- Houses and cools the power electronics of a 300 W, 48 V motor, on top of the motor. IP54, up to 45 °C ambient.
- Datum: middle of its underside; y runs rearward, z up.
- Below: a flat face, sealed by sponge squeezed to 1.0 mm; M4 threads at (±37, ±33.5); a 28.6 x 14.6 mm opening at (0, -28.5) for leads whose largest plugs are 11.5 x 5.2 and 13.9 x 4.5.
- Inside: a 54 x 68 mm board with its underside at z = 8, M3 posts at x = ±22.5, y = -8 and 29.5. Its transistors heat an area of 34 x 16 at (0, 1), through a 1 mm pad squeezed to 0.8. A second board's lead plug reaches z = 31.2, and its connector to the cover z = 48.
- Above: a cover on a sponge gasket, rim at z = 36.2. M4 screws at y = -46 and 49, each in a 6.9 mm spigot 1.5 long.
- Width limit 95 mm.
- 3,000 yearly.

Heat, sealing and many fixed points in one part speak for die-cast aluminium. The die has two halves and no slides, so walls, fins and bosses all taper along z.

A table rises from the floor to z = 7.2 and presses the pad against the hot area; it is cored from below to avoid a thick lump. Eight pairs of fins, 7.5 mm apart, carry the heat out to 81.5 mm width.

The foot is 5.5 mm thick. Four 1 mm stops round its screw holes set the gasket's squeeze. A collar round the lead window stands 3.3 mm down, reaches 2.3 mm into the opening below and locates the housing with 0.3 mm of play on each side.

Two lugs take the cover's screws. Their 7.4 mm counterbores give each spigot 0.25 mm of play all round, so the cover can follow its plug. The rear lug keeps a rib down to the foot. The front one is cast with a rib too, so that it leaves the die, and this rib, which the model leaves out, is milled away.

The part in CadQuery (millimetres):

```python
"""Drive housing."""

import math
import cadquery as cq

STOCK = 0.5  # on cast faces that are machined
SHUT_OFF = 3  # draft where one half of a die reaches up into the other; no die has a slide
GASKET_GAP = 1
CLEAR = {3: 3.4, 4: 4.5}
MOUTH = 0.2  # chamfer beyond a thread's or hole's diameter
BOSS_CORE = 3
FOOT_W, FOOT_L, FOOT_T, FOOT_CORNER = 82, 87, 5.5, (8, 6.5)
FOOT_SCREWS = [(sx * 37, sy * 33.5) for sx, sy in ((1, 1), (-1, 1), (-1, -1), (1, -1))]
FOOT_STOP_D = 7.6
DRIVE_W, DRIVE_L, DRIVE_H, DRIVE_R, DRIVE_DRAFT = 66, 80.6, 36.2, 4, 1
DRIVE_ROOM_W, DRIVE_ROOM_L, DRIVE_FLOOR = 58, 72.6, 3.5
FINS, FIN_PITCH, FIN_T, FIN_KNEE, FIN_TOP_X = 8, 7.5, 3.4, 27.5, 36
LUG_D, LUG_Z, LUG_PAD_W, LUG_PAD_T = 12, 28.7, 17, 2
FRONT_LUG, REAR_LUG = 46, 49  # unequal, so that the cover fits one way
LUGS, COVER_SCREWS = [(FRONT_LUG, 0), (REAR_LUG, 180)], [(0, -FRONT_LUG), (0, REAR_LUG)]
LUG_SEAT_D, LUG_SEAT_DEPTH = 7.4, 1.8
REAR_RIB_W, REAR_RIB_Y = 14, 40.5  # under the rear lug, down to a notch in the foot
WINDOW_Y, WINDOW_W, WINDOW_L, WINDOW_R = -28.5, 24, 10, 2.5
COLLAR_T = 2
COLLAR_H = 3.3
PAD_Y = 1
PAD_W = 34
PAD_L = 16
PAD_GAP = 0.8
BOARD_BOSS_D = 8
BOARD_POSTS = [(sx * 22.5, y) for y in (-8, 29.5) for sx in (1, -1)]
POWER_Z = 8


def tan(degrees):
    return math.tan(math.radians(degrees))


def turned(points):
    """A solid of revolution about z from (radius, z) corners."""
    return cq.Workplane("XZ").polyline(points).close().revolve(360, (0, 0, 0), (0, 1, 0))


def drilled(d, depth):
    """A hole down from z = 0 with a chamfered mouth."""
    return turned([(0, 0), (d / 2 + MOUTH, 0), (d / 2, -MOUTH), (d / 2, -depth), (0, -depth)])


def cored(d, low, high, draft):
    """A cone along z that is d across at low and narrows toward high."""
    return turned([(0, low), (d / 2, low), (d / 2 - abs(high - low) * tan(draft), high), (0, high)])


def rounded(width, length, radius):
    """A rectangle with rounded corners."""
    return cq.Sketch().rect(width, length).vertices().fillet(radius)


def beyond(plane):
    """All that lies on the side of a plane to which its normal points."""
    return cq.Workplane(plane).rect(200, 200).extrude(100)


def lug(d, low, high, draft, reach):
    """A round-nosed boss about the origin, tied back to the wall that lies toward +y; it narrows toward high."""
    r = d / 2
    return (
        cq.Workplane("XY", origin=(0, 0, low))
        .moveTo(-r, reach)
        .lineTo(-r, 0)
        .threePointArc((0, -r), (r, 0))
        .lineTo(r, reach)
        .close()
        .extrude(high - low, taper=draft)
    )


def window(grow):
    """The way of the leads from the motor into the drive."""
    return rounded(WINDOW_W + 2 * grow, WINDOW_L + 2 * grow, WINDOW_R + grow)


LUG_UNDERSIDE = cq.Plane((0, -FRONT_LUG, LUG_Z), (1, 0, 0), (0, tan(DRIVE_DRAFT), 1))  # square to the wall


def under_lug(width, face):
    """What lies under a lug at -y, parted by a plane that leans out from y = -face at the foot's underside: the rib on the wall, and the room before it."""
    space = (
        cq.Workplane("XY", origin=(0, 3 - DRIVE_L / 2 - LUG_D, 0))
        .rect(width + 2 * LUG_Z * tan(SHUT_OFF), 2 * LUG_D)
        .extrude(DRIVE_H, taper=SHUT_OFF)
        .cut(beyond(LUG_UNDERSIDE))
    )
    wall_side = beyond(cq.Plane((0, -face, 0), (1, 0, 0), (0, 1, tan(SHUT_OFF))))
    return space.intersect(wall_side), space.cut(wall_side)


def drive_housing_casting():
    top, wall = DRIVE_H + STOCK, DRIVE_L / 2

    # the die parts at the foot's upper edge
    x, y = FOOT_W / 2, FOOT_L / 2
    half = [(x - FOOT_CORNER[0], -y), (x, FOOT_CORNER[1] - y), (x, y - FOOT_CORNER[1]), (x - FOOT_CORNER[0], y)]
    outline = [*half, *[(-u, -v) for u, v in half], half[0]]
    foot = cq.Sketch().polygon(outline).vertices().fillet(3)
    housing = cq.Workplane("XY").placeSketch(foot).extrude(FOOT_T, taper=-SHUT_OFF)

    housing = housing.union(
        cq.Workplane("XY", origin=(0, 0, FOOT_T - 1))
        .placeSketch(rounded(DRIVE_W, DRIVE_L, DRIVE_R))
        .extrude(top - FOOT_T + 1, taper=DRIVE_DRAFT)
    )

    # one pair of fins, right through
    slope = (DRIVE_H - FIN_KNEE) / (x - 0.7 - FIN_TOP_X)
    half = [(x, 0), (x, DRIVE_H - slope * (x - FIN_TOP_X)), (FIN_TOP_X, DRIVE_H)]
    fin = (
        cq.Workplane("XY", origin=(0, 0, FOOT_T))
        .placeSketch(rounded(FOOT_W - 0.5, FIN_T, FIN_T / 2 - 0.4))
        .extrude(DRIVE_H - FOOT_T, taper=1.5)
        .intersect(
            cq.Workplane("XZ")
            .polyline([*half, *[(-u, v) for u, v in half[::-1]]])
            .close()
            .extrude(FIN_T, both=True)
        )
    )
    for i in range(FINS):
        housing = housing.union(fin.translate((0, (i - (FINS - 1) / 2) * FIN_PITCH, 0)))
    housing = (
        housing.edges()
        .filter(
            lambda e: e.BoundingBox().zlen > DRIVE_H / 2
            and abs(e.Center().x) < DRIVE_W / 2
            and abs(e.Center().y) < FINS * FIN_PITCH / 2
        )
        .fillet(1)
    )

    # lugs for the cover's screws; the front one stands on a pad
    for reach, turn in LUGS:
        nose = lug(LUG_D + 0.3, LUG_Z - 1, top, 1.5, reach - wall + 2).translate((0, -reach, 0))
        if reach == FRONT_LUG:
            nose = nose.union(
                cq.Workplane("XY", origin=(0, -wall + 0.4, LUG_Z - 1))
                .placeSketch(rounded(LUG_PAD_W, 2 * LUG_PAD_T, 1.5))
                .extrude(top - LUG_Z + 1, taper=1.5)
            )
        nose = (
            nose.intersect(beyond(LUG_UNDERSIDE))
            .cut(cored(BOSS_CORE, top, LUG_Z - 1, 2).translate((0, -reach, 0)))
            .cut(cored(LUG_SEAT_D - STOCK, top, DRIVE_H - LUG_SEAT_DEPTH + STOCK, 5).translate((0, -reach, 0)))
        )
        housing = housing.union(nose.rotate((0, 0, 0), (0, 0, 1), turn))
    rib, notch = under_lug(REAR_RIB_W, REAR_RIB_Y)
    housing = housing.union(rib.rotate((0, 0, 0), (0, 0, 1), 180))
    housing = housing.cut(notch.rotate((0, 0, 0), (0, 0, 1), 180))

    room = (
        cq.Workplane("XY", origin=(0, 0, top))
        .placeSketch(rounded(DRIVE_ROOM_W, DRIVE_ROOM_L, 2.2))
        .extrude(DRIVE_FLOOR - top, taper=1.6)
        .faces("<Z")
        .edges()
        .fillet(1)
    )
    housing = housing.cut(room)
    for px, py in BOARD_POSTS:
        post = lug(BOARD_BOSS_D, DRIVE_FLOOR - 1, POWER_Z, 3, 7)
        housing = housing.union(post.rotate((0, 0, 0), (0, 0, 1), -90 if px > 0 else 90).translate((px, py, 0)))

    # table that takes the bridge's heat, cored from below
    housing = housing.union(
        cq.Workplane("XY", origin=(0, PAD_Y, DRIVE_FLOOR))
        .placeSketch(rounded(PAD_W + 1.5, PAD_L + 1.5, 2))
        .extrude(POWER_Z - PAD_GAP - DRIVE_FLOOR, taper=5)
    )
    housing = housing.edges(
        cq.selectors.BoxSelector(
            (-PAD_W / 2 - 1, PAD_Y - PAD_L / 2 - 1, DRIVE_FLOOR - 0.1),
            (PAD_W / 2 + 1, PAD_Y + PAD_L / 2 + 1, DRIVE_FLOOR + 0.1),
        )
    ).fillet(1)
    housing = housing.cut(
        cq.Workplane("XY", origin=(0, PAD_Y, 0))
        .placeSketch(rounded(PAD_W - 4, PAD_L - 4, 2))
        .extrude(3, taper=10)
        .faces(">Z")
        .edges()
        .fillet(1)
    )

    # collar that locates it in the opening below
    housing = housing.union(
        cq.Workplane("XY", origin=(0, WINDOW_Y, 0)).placeSketch(window(COLLAR_T)).extrude(-COLLAR_H, taper=3)
    )
    housing = housing.cut(
        cq.Workplane("XY", origin=(0, WINDOW_Y, DRIVE_FLOOR))
        .placeSketch(window(0.15))
        .extrude(-DRIVE_FLOOR - COLLAR_H, taper=3)
    )

    for px, py in FOOT_SCREWS:
        # stops that set the gasket's squeeze
        housing = housing.union(cored(FOOT_STOP_D, 0, -GASKET_GAP, 10).translate((px, py, 0)))
        housing = housing.cut(cored(CLEAR[4] + 0.6, -GASKET_GAP, FOOT_T, 3).translate((px, py, 0)))
    return housing


housing = drive_housing_casting().cut(beyond(cq.Plane((0, 0, DRIVE_H), (1, 0, 0), (0, 0, 1))))
for x, y in COVER_SCREWS:
    housing = housing.cut(drilled(LUG_SEAT_D, LUG_SEAT_DEPTH).translate((x, y, DRIVE_H)))
    housing = housing.cut(cq.Workplane("XY", origin=(x, y, DRIVE_H)).circle(2).extrude(-(DRIVE_H - LUG_Z + 1)))
for x, y in BOARD_POSTS:
    housing = housing.cut(drilled(3, POWER_Z).rotate((0, 0, 0), (1, 0, 0), 180).translate((x, y, 0)))

result = housing
```
